Hold a magnetic tape sensor in an opening in a robot's floor. The sensor is 35 mm long in x, 165 wide in y and 25 high, weighs 250 g, and has two M4 threads in its top at y ±70. Its lead leaves the top at y 27.5 through a 12 mm sleeve. Its lower face has to be flush with the underside of the 6 mm steel base plate. The opening spans y ±115, and the plate beside it has M5 threads at y ±137. Beyond the opening's ends a wall stands 19 mm from the sensor's centre in x, and other flanges on the plate begin at y ±160. Steel within 20 mm upsets the sensor. The vehicle drives indoors and shakes over floor joints. With one at each end of the vehicle, 60 are needed a year.

Since the bracket touches the sensor, it can't be steel. Aluminium 5052 leaves the static field of the tape alone and folds without cracking at a radius of one thickness. The two M4 screws go into the sensor itself, so they can't be steel either; brass ones carry its 2.5 N with ease.

The sensor hangs under a bridge that stands on the base plate. With 25 mm of sensor and 6 mm of plate, the bridge's inside height is 19 mm, and the sensor's face comes out flush with no shims.

The legs are 234 mm apart inside, so they stand 2 mm back from the opening's edges. The feet run out to y ±148, short of the neighbouring flanges. A strip 30 mm wide clears the wall by 4 mm. It is 2 mm thick, which is ample for 2.5 N. A 16 mm hole passes the lead's sleeve with 2 mm all round.

CAD program (FreeCAD, mm):

```python
"""Tape bracket."""

import FreeCAD as App
import Part
from FreeCAD import Vector

SKIN_T = 2
CLEAR = {3: 3.4, 4: 4.5, 5: 5.5, 6: 6.6, 8: 9, 10: 11}  # ISO 273 clearance holes
BASE_T = 6
TAPE_SIZE = (35, 165, 25)
TAPE_HOLES = 140
TAPE_BRACKET_W = 30
TAPE_SCREW_Y = 137
TAPE_WELL = 230
BUTTON_PITCH = 55
TAPE_LEAD_Y = BUTTON_PITCH / 2


def rod(d, z0, z1, y=0):
    """A round boss or bore along Z."""
    return Part.makeCylinder(d / 2, z1 - z0, Vector(0, y, z0))


def bends(shape, foot, levels):
    """The edges along X at the given heights, without those at the ends of the feet."""
    return [
        e
        for e in shape.Edges
        if e.BoundBox.XLength > 1
        and abs(e.CenterOfMass.y) < foot - 0.01
        and any(abs(e.CenterOfMass.z - z) < 0.01 for z in levels)
    ]


def hat(half, height, foot, t, width):
    """A top-hat section across Y; half and height are those of its inside. Every bend has an inner radius of one thickness."""
    under = [(-foot, 0), (-half, 0), (-half, height)]
    over = [(-foot, t), (-half - t, t), (-half - t, height + t)]
    under += [(-y, z) for y, z in reversed(under)]
    over += [(-y, z) for y, z in reversed(over)]
    points = [Vector(-width / 2, y, z) for y, z in under + over[::-1]]
    section = Part.Face(Part.makePolygon(points + points[:1]))
    sheet = section.extrude(Vector(width, 0, 0))
    sheet = sheet.makeFillet(t, bends(sheet, foot, (t, height)))
    return sheet.makeFillet(2 * t, bends(sheet, foot, (0, height + t)))


top = TAPE_SIZE[2] - BASE_T
bracket = hat(TAPE_WELL / 2 + 2, top, TAPE_SCREW_Y + 11, SKIN_T, TAPE_BRACKET_W)
for side in (-1, 1):
    bracket = bracket.cut(rod(CLEAR[5], 0, SKIN_T, side * TAPE_SCREW_Y))
    bracket = bracket.cut(rod(CLEAR[4], top, top + SKIN_T, side * TAPE_HOLES / 2))
bracket = bracket.cut(rod(16, top, top + SKIN_T, TAPE_LEAD_Y))

result = bracket
Part.show(result)
```
